An instrument's rear panel has one window, 39.5 × 21.6 mm, for two computer sockets that need smaller openings; design the plate behind it that carries them and takes a plug's push of 15 N. From the window's centre, with x toward the mains inlet and z up, in mm: the USB socket, with a face of 16 × 14 that passes through the plate, sits at x −5.3 and has M2.5 threads at x −16.8, z 4.4 and x 6.2, z −4.4; the six-pin IEEE 1394 socket stays behind the plate at x 13.2, its plug is about 5.4 wide and 11 high, and its M2.5 threads lie at z ±14.2. The 1.5 thick panel has M2.5 clearance holes at x −11.3 and 13.2, z ±14.2. A foam seal begins at x −23.3 and a nut at x 25.5. We build 1,000 instruments a year, with one plate in each.

The plate closes a window that is too large for either socket, and carries the push of their plugs. It is laser-cut from 1.9 mm aluminium 5052-H32 and stays flat, so both sockets sit square to the panel.

At 46 × 38 mm it overlaps the window by 3.2 mm at the sides and 8.2 mm above and below, where the panel's screws are. The USB opening leaves 0.2 mm round the socket's face. The other opening, 6.6 × 11.6 mm, lets only the plug through.

Two of the panel's screws go into press nuts in the plate, as 1.9 mm would give an M2.5 thread only four turns. They hold the plate before any socket is fitted. The other two pass through plain holes into the IEEE 1394 socket, and clamp socket, plate and panel together.

A push of 15 N midway between screws 28.4 mm apart bends the 23 mm of metal left beside the openings: 15 × 28.4 / 4 / (23 × 1.9² / 6) = 7.7 MPa, which is little for this alloy.

The model, in CadQuery:

```python
"""Port bracket. The window's centre lies at PORT, and y is the brief's z; the face at z = PORT_T lies against the panel."""

import cadquery as cq

CLEAR = {2.5: 2.9, 3: 3.4, 4: 4.5}
CLINCH = {2.5: 4.2, 3: 4.2, 4: 5.4}
PORT = (11.3, 105.7)
PORT_T = 1.9
USB_X, USB_FACE, FIREWIRE_X, PORT_PITCH = 6, (16, 14), 24.5, 28.4
PORT_SCREWS = [(x, PORT[1] + s * PORT_PITCH / 2) for x in (0, FIREWIRE_X) for s in (-1, 1)]
USB_EARS = [(-11.5, 4.4), (11.5, -4.4)]


def about(centre, points, turn=1):
    return [(centre[0] + turn * x, centre[1] + turn * y) for x, y in points]


def rounded_block(centre, width, height, radius):
    return (
        cq.Workplane("XY")
        .center(*centre)
        .rect(width, height)
        .extrude(PORT_T)
        .edges("|Z")
        .fillet(radius)
    )


def pins(points, diameter):
    return cq.Workplane("XY").pushPoints(points).circle(diameter / 2).extrude(PORT_T)


result = (
    rounded_block(PORT, 46, 38, 2)
    .cut(rounded_block((USB_X, PORT[1]), USB_FACE[0] + 0.4, USB_FACE[1] + 0.4, 1))
    .cut(rounded_block((FIREWIRE_X, PORT[1]), 6.6, 11.6, 0.5))
    .cut(pins(about((USB_X, PORT[1]), USB_EARS) + PORT_SCREWS[2:], CLEAR[2.5]))
    .cut(pins(PORT_SCREWS[:2], CLINCH[2.5]))
)
```
